A 10 kg motor has to be held off the flat back plate of a mixer's case, with its shaft pointing at the plate. Its mounting face stands 43 mm from the plate. It has a 70 mm spigot and four M6 threads on an 85 mm circle, on the vertical and horizontal centre lines. The shaft carries a pulley 32 mm across and 30 mm long, from which a belt 3.5 mm thick runs straight up, widening toward a much larger pulley. The pulley's end screw and its washer stand out another 5.5 mm toward the plate. Four M8 bolts in upright slots in the plate, 170 mm apart across and 70 mm apart in height, hold the bracket and let it slide 14 mm up and down. The motor's weight acts about 85 mm beyond its mounting face. The belt takes 4.2 Nm off the pulley, about 260 N at its rim; its two runs together pull the shaft up with about 500 N, 19 mm from that face on the plate's side.

The pulley has to sit between motor and plate with the belt leaving upward, which calls for a bridge open at top and bottom. A hat section gives that from one piece of 3.04 mm mild steel: laser cut, then four bends at one inside radius.

The sides stand 124 mm apart inside. At the bracket's top edge the belt is about 75 mm wide overall, so it passes freely. The 43 mm height leaves 13 mm between pulley and plate, enough to twist the slack belt off past the pulley's end screw.

The section is 112 mm tall, so its sides stand edgewise to the motor's weight: 100 N x 128 mm / 12,700 mm³ is about 1 MPa. The web bends flatwise and is the weak spot. Weight and belt put 100 N x 85 mm + 500 N x 19 mm = 18,000 Nmm on it, or 210 N at each of the upper and lower screws, 85 mm apart. If the 21 mm strips above and below the spigot's hole took this alone, built in at the sides, they would see 210 N x 124 mm / 8 / 22 mm³, about 150 MPa against a yield of 235 MPa; the two screws beside the hole take a share. The 32 mm feet give the M8 nuts flat seats clear of the bends. A 70.3 mm hole centres the motor, and four 6.6 mm holes take its screws.

The part in FreeCAD (millimetres):

```python
"""Motor bracket. The motor's mounting face lies on z = 0 and the plate on z = 42.96; x points up."""

import math

import FreeCAD as App
import Part
from FreeCAD import Vector

SHEET = 3.04
M8_HOLE = 9
MOTOR_X = 543
MOTOR_BOLTS = 85
MOTOR_SPIGOT = 70
HAT_W = 124
HAT_H = 112
HAT_FOOT = 32
HAT_BOLTS = (170, 70)
CASE_X = 497
COVER_X = CASE_X + SHEET

half, leg = HAT_W / 2 - SHEET, MOTOR_X - COVER_X - 4 * SHEET


def point(y, z):
    return Vector(-HAT_H / 2, y, z)


def line(start, end):
    return Part.LineSegment(point(*start), point(*end)).toShape()


def bend(centre, radius, start, end):
    """Arc about centre between two angles in degrees, measured from +y towards +z."""
    angles = [math.radians(a) for a in (start, (start + end) / 2, end)]
    points = [
        point(centre[0] + radius * math.cos(a), centre[1] + radius * math.sin(a))
        for a in angles
    ]
    return Part.Arc(*points).toShape()


# Bend centres at the motor face and at the foot
y1, z1 = half, 2 * SHEET
y2, z2 = half + 3 * SHEET, 2 * SHEET + leg
tip = y2 + HAT_FOOT

profile = Part.Wire([
    line((0, 0), (y1, 0)),
    bend((y1, z1), 2 * SHEET, -90, 0),
    line((y1 + 2 * SHEET, z1), (y2 - SHEET, z2)),
    bend((y2, z2), SHEET, 180, 90),
    line((y2, z2 + SHEET), (tip, z2 + SHEET)),
    line((tip, z2 + SHEET), (tip, z2 + 2 * SHEET)),
    line((tip, z2 + 2 * SHEET), (y2, z2 + 2 * SHEET)),
    bend((y2, z2), 2 * SHEET, 90, 180),
    line((y2 - 2 * SHEET, z2), (y1 + SHEET, z1)),
    bend((y1, z1), SHEET, 0, -90),
    line((y1, SHEET), (0, SHEET)),
    line((0, SHEET), (0, 0)),
])
side = Part.Face(profile).extrude(Vector(HAT_H, 0, 0))
bracket = side.fuse(side.mirror(Vector(0, 0, 0), Vector(0, 1, 0))).removeSplitter()

# The holes start below the motor face and end above the plate
depth = MOTOR_X - COVER_X + 2
holes = [Part.makeCylinder(MOTOR_SPIGOT / 2 + 0.15, depth, Vector(0, 0, -1))]
r = MOTOR_BOLTS / 2
for x, y in ((r, 0), (0, r), (-r, 0), (0, -r)):
    holes.append(Part.makeCylinder(6.6 / 2, depth, Vector(x, y, -1)))
for x in (-HAT_BOLTS[1] / 2, HAT_BOLTS[1] / 2):
    for y in (-HAT_BOLTS[0] / 2, HAT_BOLTS[0] / 2):
        holes.append(Part.makeCylinder(M8_HOLE / 2, depth, Vector(x, y, -1)))

result = bracket.cut(holes)
Part.show(result)
```
